Lower half of a toy's gearbox, 100,000 a year. Positions (x, y); z above the floor; mm.

- Lid: meets at z 36; 2.3 mm screws at (0, -34.3), (±23.5, 11.3).
- Chassis: seats at z 20.2; screws from below at (±23.2, -28.5), (±23.5, 11.3).
- Motor: x -29.5 to -4.5, axis y -23.5, z 36; 20.1 wide, 15.1 high. Round bosses on its axis stand out beyond this: front 6.1 across, 1.6 long; rear 10 across, 2 long.
- Fixed 2 mm pins, feet z 21.9: (7.5, -23.5), gear from z 27.9; (12.3, -14.7), gear from z 24.8.
- Turning 2 mm shafts, feet z 22.3: (0, 0), (±21, 0); gears above z 28.2. More gears are pressed on their tops after closing.
- Turning 3.5 mm shaft through the floor at (0, -12.5); 21 mm gear, z 24.2 to 28.2.
- 2.5 mm shafts leave both sides at y 0, z 36.

A swivelling pad bears 4 N at z 21 round the 3.5 mm shaft. Tooth loads: 6 N.

Everything drops in from above, and the joint at z 36 passes through the axes of the motor and the side shafts. Each of these then lies in a seat that is open above. The piece is an ABS moulding with 1.5 mm walls that opens straight up and down.

The lid has to find six upright ends at once, so they must stand by themselves. The two pins are pressed into 1.98 mm bores. The three turning shafts stand in sockets 5.7 mm deep with 0.1 mm of play at the foot, which the draft widens to 0.22 mm at the mouth. The middle socket is cut back where the 21 mm gear passes.

A 1.3 mm hole under each of these three lets an anvil reach the shaft's foot, so that the later pressing loads no plastic.

The floor's underside is flat at z 21 for the swivelling pad. Bosses stand 0.8 mm below it to meet the chassis's seats. A rib and the side wall carry the motor, a second rib stops its front, and a pocket outside the wall backs its end.

The model, in FreeCAD:

```python
"""Gearbox base. The gear pins are pressed into it, and deep sockets hold the shafts upright for the lid. Under each shaft a hole lets an anvil reach its foot."""

import FreeCAD as App
import Part
from FreeCAD import Vector
from math import acos, atan2, cos, degrees, hypot, radians, sin, tan

WALL, DRAFT, RIB_DRAFT, PLAY = 1.5, 1, 0.6, 0.2
PILOT_D = 1.85
BOSS_D = 4.6
REGISTER = 0.8
SHAFT_D = 2
BODY_D = 2.5
AXLE_D = 3.5
TIGHT, RUN, THRUST = 0.02, 0.1, 0.05  # a pressed pin's grip, a bearing's play, and the gap at a face that takes a gear's thrust
CHAMFER = 0.3
ANVIL_D = 1.3
WHEEL_Z = 36
TURRET_Y = -12.5
BOX_LOW, BOX_FRONT, BOX_REAR, BOX_HALF, BOX_NARROW, SIDE_HUB_R = 21, -38.5, 15.5, 29.1, 26.1, 3
BOX_PLAN = [(BOX_NARROW, BOX_FRONT, 4), (BOX_NARROW, -12), (BOX_HALF, -9), (BOX_HALF, BOX_REAR, 3)]
BOX_MOUNTS = [(23.2, -28.5), (23.5, 11.3)]
LID_SCREWS = [(0, -34.3), (23.5, 11.3)]
MOTOR_X = -4.5
MOTOR_Y = -23.5
MOTOR_D = 20.1
MOTOR_FLATS = 15.1
MOTOR_L = 25
MOTOR_REAR_BOSS = 10
MODULE = 0.5
SHIFT = 0.3
GEAR_L = 4
PINION_N = 10
SECOND_N = 30
SPUR_N = 40
PIN_FOOT = 21.9
SHAFT_FOOT = 22.3
LOW_TIER = 24.2
SECOND_FOOT = 24.8
FIRST_FOOT = 27.9
HIGH_TIER = LOW_TIER + GEAR_L
FIRST_AT = (MOTOR_X + 12, MOTOR_Y)
FLAT_PITCH = 21


def both(half):
    """An outline from its +x half."""
    return [*half, *[(-p[0], *p[1:]) for p in reversed(half) if p[0]]]


def rect(u0, u1, v0, v1):
    return [(u0, v0), (u1, v0), (u1, v1), (u0, v1)]


def polar(r, angle, centre=(0, 0)):
    return centre[0] + r * cos(radians(angle)), centre[1] + r * sin(radians(angle))


def pairs(*spots):
    """Each spot and its mirror image."""
    return [(s * x, *rest) for x, *rest in spots for s in ((1, -1) if x else (1,))]


def outline(corners, z, inset=0):
    """A wire at height z from counterclockwise corners (x, y) or (x, y, radius), with its edges moved in by inset."""
    spots = [Vector(c[0], c[1], z) for c in corners]
    bends = []
    for k, (c, p) in enumerate(zip(corners, spots)):
        a, b = (p - spots[k - 1]).normalize(), (spots[(k + 1) % len(spots)] - p).normalize()
        p = p + Vector(-a.y - b.y, a.x + b.x, 0) * (inset / (1 + a.dot(b)))
        if len(c) > 2:
            r = c[2] - inset
            half = atan2(a.cross(b).z, a.dot(b)) / 2
            run = r * tan(half)
            middle = p + (b - a).normalize() * (r / cos(half) - r)
            bends.append((p - a * run, middle, p + b * run))
        else:
            bends.append((p,))
    edges = []
    for bend, following in zip(bends, bends[1:] + bends[:1]):
        if len(bend) == 3:
            edges.append(Part.Arc(*bend).toShape())
        edges.append(Part.LineSegment(bend[-1], following[0]).toShape())
    return Part.Wire(edges)


def prism(corners, start, end, draft=0, inset=0):
    """An outline extruded along z from start to end; it narrows toward the end by the draft."""
    foot = outline(corners, start, inset)
    if not draft:
        return Part.Face(foot).extrude(Vector(0, 0, end - start))
    return Part.makeLoft([foot, outline(corners, end, inset + abs(end - start) * tan(radians(draft)))], True, True)


def pin(d, start, end, at=(0, 0), axis="z", draft=0):
    """A round post or hole, d across at its start; it narrows toward the end by the draft."""
    s, length, r = (1 if end > start else -1), abs(end - start), d / 2
    if axis == "x":
        foot, way = Vector(start, at[0], at[1]), Vector(s, 0, 0)
    else:
        foot, way = Vector(at[0], at[1], start), Vector(0, 0, s)
    if draft:
        return Part.makeCone(r, r - length * tan(radians(draft)), length, foot, way)
    return Part.makeCylinder(r, length, foot, way)


def rib(u0, u1, v0, v1, root, tip):
    return prism(rect(u0, u1, v0, v1), root, tip, RIB_DRAFT)


def boss(at, tip, root, d=BOSS_D):
    """A post that grows from d at its tip toward its root."""
    return pin(d, tip, root, at, draft=-RIB_DRAFT)


def tie(at, angle, root, tip, width=1.4, length=9):
    """A rib from a boss toward the wall beside it."""
    end = polar(length, angle, at)
    right, left = angle - 90, angle + 90
    corners = [polar(width / 2, right, at), polar(width / 2, right, end), polar(width / 2, left, end), polar(width / 2, left, at)]
    return prism(corners, tip, root, -RIB_DRAFT)


def bore(d, start, end, at=(0, 0), draft=0, lead=CHAMFER):
    """A hole, d across at its end, with a lead-in at its start."""
    s, mouth = (1 if end > start else -1), d / 2 + abs(end - start) * tan(radians(draft))
    section = [(0, start), (mouth + lead, start), (mouth, start + s * lead), (d / 2, end), (0, end), (0, start)]
    face = Part.Face(Part.makePolygon([Vector(at[0] + r, at[1], z) for r, z in section]))
    return face.revolve(Vector(at[0], at[1], 0), Vector(0, 0, 1), 360)


def pilot(start, end, at=(0, 0), d=PILOT_D):
    """The cored hole in which a screw cuts its thread."""
    return pin(d, start, end, at, draft=RIB_DRAFT)


def wheel_tip(count):
    return (count / 2 + 1.2 - SHIFT) * MODULE


def apex(a, b, ra, rb):
    """The point at ra from a and rb from b, to the right of the way from a to b."""
    gap = hypot(b[0] - a[0], b[1] - a[1])
    return polar(ra, degrees(atan2(b[1] - a[1], b[0] - a[0]) - acos((ra**2 + gap**2 - rb**2) / (2 * ra * gap))), a)


TURRET_AT = (0, TURRET_Y)
BRANCH_AT = (0, 0)
SECOND_AT = apex(FIRST_AT, TURRET_AT, (PINION_N + SECOND_N) * MODULE / 2, (PINION_N + SPUR_N) * MODULE / 2)
SIDE_AT = [(FLAT_PITCH, 0), (-FLAT_PITCH, 0)]
MOTOR_END = MOTOR_X - MOTOR_L - PLAY


def motor_room():
    """The can, whose end stands through the wall, and the front boss, which the lid holds down against the teeth's force."""
    at, height = (MOTOR_Y, WHEEL_Z), MOTOR_FLATS + 2 * THRUST
    can = pin(MOTOR_D + 2 * THRUST, MOTOR_END, MOTOR_X + 0.1, at, "x")
    flats = Part.makeBox(MOTOR_L + 5, 30, height, Vector(MOTOR_END - 1, MOTOR_Y - 15, WHEEL_Z - height / 2))
    return [can.common(flats), pin(6.15, MOTOR_X, MOTOR_X + 3, at, "x")]


def motor_stop(inset=0):
    """The pocket outside the wall, whose far side rises behind the motor's end."""
    return prism(rect(MOTOR_END - WALL, 1 - BOX_NARROW + inset, MOTOR_Y - 4.5, MOTOR_Y + 4.5), WHEEL_Z - MOTOR_REAR_BOSS / 2 - PLAY, BOX_LOW + inset, RIB_DRAFT, inset)


def box_form(inset=0):
    """The gearbox's base; the room inside runs on past the parting."""
    past = 1 if inset else 0
    return prism(both(BOX_PLAN), WHEEL_Z + past, BOX_LOW + inset, DRAFT, inset)


def side_hubs():
    above = Part.makeBox(80, 10, 10, Vector(-40, -5, WHEEL_Z))
    return [pin(2 * SIDE_HUB_R, s * (BOX_HALF - 1), s * (BOX_HALF + WALL), (0, WHEEL_Z), "x").cut(above) for s in (1, -1)]


def side_bores():
    return [pin(BODY_D + RUN, s * (BOX_HALF - 3), s * (BOX_HALF + 2), (0, WHEEL_Z), "x") for s in (1, -1)]


floor = BOX_LOW + WALL
pins = {FIRST_AT: FIRST_FOOT - THRUST, SECOND_AT: SECOND_FOOT - THRUST}
sockets = {at: HIGH_TIER - PLAY for at in (BRANCH_AT, *SIDE_AT)}
spur_room = pin(2 * wheel_tip(SPUR_N) + 0.5, LOW_TIER, HIGH_TIER, TURRET_AT, draft=-RIB_DRAFT)

base = box_form().cut(box_form(WALL))
base = base.fuse(motor_stop().cut(motor_stop(WALL)).cut(box_form())).removeSplitter()

bodies = side_hubs()
bodies += [boss(at, top, floor - 0.5) for at, top in pins.items()]
bodies += [boss(at, top, floor - 0.5).cut(spur_room) for at, top in sockets.items()]
bodies += [
    boss(TURRET_AT, LOW_TIER - RUN, floor - 0.5, d=AXLE_D + 3),
    rib(-15, -13.4, MOTOR_Y - 11.5, MOTOR_Y + 11.5, floor - 0.5, WHEEL_Z - 2),
    rib(MOTOR_X + 0.1, MOTOR_X + 1.6, MOTOR_Y - 8, MOTOR_Y - 3.5, floor - 0.5, WHEEL_Z),
]
bodies += [boss(at, BOX_LOW - REGISTER, BOX_LOW + 0.5) for at in pairs(*BOX_MOUNTS)]
base = base.multiFuse(bodies).removeSplitter()

form = prism(both(BOX_PLAN), BOX_LOW + 0.5, WHEEL_Z + 2, inset=0.6)
bodies = [boss(at, WHEEL_Z + REGISTER, floor - 0.5) for at in pairs(*LID_SCREWS)]
for at in pairs(BOX_MOUNTS[0]):
    bodies += [boss(at, 28.8, floor - 0.5), tie(at, 180 * (at[0] < 0), floor - 0.5, 28.3, 3.6)]
bodies += [tie(at, 90 if at[0] else -90, floor - 0.5, WHEEL_Z - 0.5, 2.6) for at in pairs(*LID_SCREWS)]
base = base.multiFuse([body.common(form) for body in bodies]).removeSplitter()

tools = motor_room() + side_bores()
tools += [bore(SHAFT_D - TIGHT, top, PIN_FOOT, at, lead=0.2) for at, top in pins.items()]
tools.append(bore(AXLE_D + RUN, LOW_TIER - RUN, BOX_LOW, TURRET_AT))
for at, top in sockets.items():
    tools += [bore(SHAFT_D + RUN, top, SHAFT_FOOT, at, draft=RIB_DRAFT), pin(ANVIL_D, BOX_LOW, floor, at)]
tools += [pilot(BOX_LOW - 1, 27.6, at) for at in pairs(*BOX_MOUNTS)]
tools += [pilot(WHEEL_Z + 1, 28.8 if at[0] else 24, at) for at in pairs(*LID_SCREWS)]

result = base.cut(tools).removeSplitter()
Part.show(result)
```
